Behind the cemented front window of a flameproof camera barrel, a removable part has to back the 60 mm pane, from inside the dry housing. The housing has an M64 x 1.5 thread from 2 to 10 mm behind the pane, with a plain 62.4 mm bore between thread and pane, and a lens up to 44 mm across reaches to 2 mm from the glass. Explosion pressure pushes the pane the other way, onto a fixed lip; we need 80 a year.

It only has to hold the pane back against knocks from outside, so a plain threaded ring is enough, turned from steel tube. Inside the dry barrel a blackened finish protects it, and the dark surface keeps stray light out of the lens.

The thread stops 2 mm short of the glass, so the ring has a 59 mm nose, 3 mm long, that passes the plain bore and presses on the pane's edge. Behind it follow 6 mm of M64 x 1.5 thread, four turns. The 46 mm bore leaves 1 mm round the largest lens.

Nothing can grip the ring from outside once it is in the bore, so two 3 mm holes in its rear face, on a 55 mm circle, take a pin spanner. They are 3 mm deep and don't reach the glass.

The part in build123d (millimetres):

```python
"""Window ring."""

import math
from functools import cache
from build123d import *

def polar(radius, angle, centre=(0, 0)):
    return (centre[0] + radius * math.cos(math.radians(angle)), centre[1] + radius * math.sin(math.radians(angle)))


def circle_of(count, diameter, first=45, centre=(0, 0)):
    return [polar(diameter / 2, first + 360 * k / count, centre) for k in range(count)]


WINDOW_D = 60
WINDOW_RING = (64, 46, 9, 3)
CENTRE = ((0, 0),)


def bevelled(corners):
    """A corner (u, v, c) becomes a chamfer of c."""
    out = []
    for before, corner, after in zip(corners[-1:] + corners[:-1], corners, corners[1:] + corners[:1]):
        here = Vector(*corner[:2])
        ends = [here + (Vector(*other[:2]) - here).normalized() * corner[2] for other in (before, after)] if len(corner) > 2 else [here]
        out += [(p.X, p.Y) for p in ends]
    return out


def turned(*corners, on=Plane.XY, mode=Mode.ADD):
    """Revolves a half section of (diameter, z) or (diameter, z, chamfer)."""
    with BuildSketch(Plane(on.origin, on.x_dir, -on.y_dir)) as section:
        Polygon(*bevelled([(c[0] / 2, *c[1:]) for c in corners]), align=None)
    revolve(section.sketch, Axis(on.origin, on.z_dir), mode=mode)


def rod(d, z0, z1, spots=CENTRE, on=Plane.XY, mode=Mode.ADD):
    with BuildSketch(on.offset(z0)) as plan:
        with Locations(*spots):
            Circle(d / 2)
    extrude(plan.sketch, z1 - z0, dir=on.z_dir, mode=mode)


def bore(d, z0, z1, spots=CENTRE, on=Plane.XY):
    rod(d, z0, z1, spots, on, Mode.SUBTRACT)


def retaining_ring(size, window, pin):
    """Screwed against a cemented window with a pin spanner; its nose is at z = 0."""
    thread, inside, length, nose = size
    with BuildPart() as part:
        turned((inside, 0), (window - 1, 0), (window - 1, nose), (thread, nose, 0.5), (thread, length, 0.5), (inside, length, 1))
        bore(pin, length - 3, length, circle_of(2, (thread + inside) / 2, 0))
    return part.part


@cache
def make_window_ring():
    return retaining_ring(WINDOW_RING, WINDOW_D, 3)


result = make_window_ring()
```
